- Closes the rear of a lathe chuck against chips, keeps the grease in and stops a drive ring from moving backward.
- Heights run from the chuck's front face, z = 0, minus to the rear.
- Seat: hub end at z -62, 80 mm bore, 107.97 mm outside, with four M6 threads 12 mm deep on a 96 mm circle, at 0°, 90°, 180° and 270°.
- Surrounding cavity: 204 mm diameter. The adapter's spigot reaches z -75.
- Ring's thrust face: z -41, from 108 to 120 mm diameter. It needs about 0.1 mm of clearance behind it.
- Two pinions cross at 135° and 315°, axis z -50. They are 17 mm across at 61 mm radius and up to 28 mm further out.
- The drive pushes the ring forward, so only light loads come this way.
- 70 mm bar passes through the middle.
- 2,000 a year.

Light load and a shape with a tall sleeve suit a grey iron sand casting. The inside stays as cast, with 2° of draft on the sleeve and a 3 mm fillet at its foot. Only the fitting faces are turned.

The plate is 8.5 mm thick and 203.6 mm across, which leaves a 0.2 mm gap all round to keep chips out. Its rear face is at z -74.5, 0.5 mm clear of the spigot.

The sleeve reaches forward to z -41.1 and leaves 0.1 mm of clearance behind the ring. A 20 mm notch across it, down to z -60, clears both pinions where they pass.

Four M6×16 screws sit in 11 mm counterbores, 6.5 mm deep, so their 6 mm heads stay below the surface. They have 10 mm of thread in the hub.

The part in CadQuery (millimetres):

```python
"""Cover."""

from math import radians, tan
import cadquery as cq

BODY_T = 80
BORE_D = 80
EDGE = 0.5
RECESS_T = 5
HUB_FIT = 108
HUB_Z = -62
JAW_ANGLES = (0, 90, 180, 270)
PINION_ANGLES = (135, 315)
BOSS_D = 120
THRUST_Z = -41
COVER_D, COVER_T, COVER_DRAFT, COVER_FILLET = 203.6, 8.5, 2, 3
COVER_Z = RECESS_T - BODY_T + 0.5  # below the floor of the recess, clear of the adapter's spigot
SLEEVE_D, SLEEVE_BORE, END_FLOAT = BOSS_D, HUB_FIT + 0.1, 0.1
NOTCH_W, NOTCH_Z = 20, -60
COVER_CIRCLE = 96
COVER_SCREW_Z = -68
M6_CLEAR = 6.6
M6_COUNTERBORE = 11


def back_at(z):
    """A plane across the spindle axis that is drilled from behind."""
    return cq.Plane(origin=(0, 0, z), xDir=(1, 0, 0), normal=(0, 0, -1))


bore, sleeve, inside, top = BORE_D / 2, SLEEVE_D / 2, COVER_Z + COVER_T, THRUST_Z - END_FLOAT
foot = (sleeve + (top - inside) * tan(radians(COVER_DRAFT)), inside)
around_foot = cq.selectors.BoxSelector(
    (-foot[0] - 1, -foot[0] - 1, inside - 1), (foot[0] + 1, foot[0] + 1, inside + 1), boundingbox=True
)
cover = (
    cq.Workplane("XZ")
    .polyline([(bore, COVER_Z), (COVER_D / 2, COVER_Z), (COVER_D / 2, inside), foot, (sleeve, top),
               (SLEEVE_BORE / 2, top), (SLEEVE_BORE / 2, HUB_Z), (bore, HUB_Z)])
    .close()
    .revolve(360, (0, 0, 0), (0, 1, 0))
    .edges(around_foot).fillet(COVER_FILLET)
    .faces("<Z").edges(cq.selectors.RadiusNthSelector(0)).chamfer(EDGE)
    .faces(">Z").edges(cq.selectors.RadiusNthSelector(0)).chamfer(EDGE)
)

# The sleeve is notched for the pinions' necks
notch = (
    cq.Workplane("XY", origin=(0, 0, NOTCH_Z))
    .box(COVER_D, NOTCH_W, -NOTCH_Z, centered=(True, True, False))
    .rotate((0, 0, 0), (0, 0, 1), PINION_ANGLES[0])
)
cover = cover.cut(notch)

cover = (
    cover.copyWorkplane(cq.Workplane(back_at(COVER_Z)))
    .polarArray(COVER_CIRCLE / 2, 0, 360, len(JAW_ANGLES))
    .cboreHole(M6_CLEAR, M6_COUNTERBORE, COVER_SCREW_Z - COVER_Z, HUB_Z - COVER_Z)
)

result = cover
```
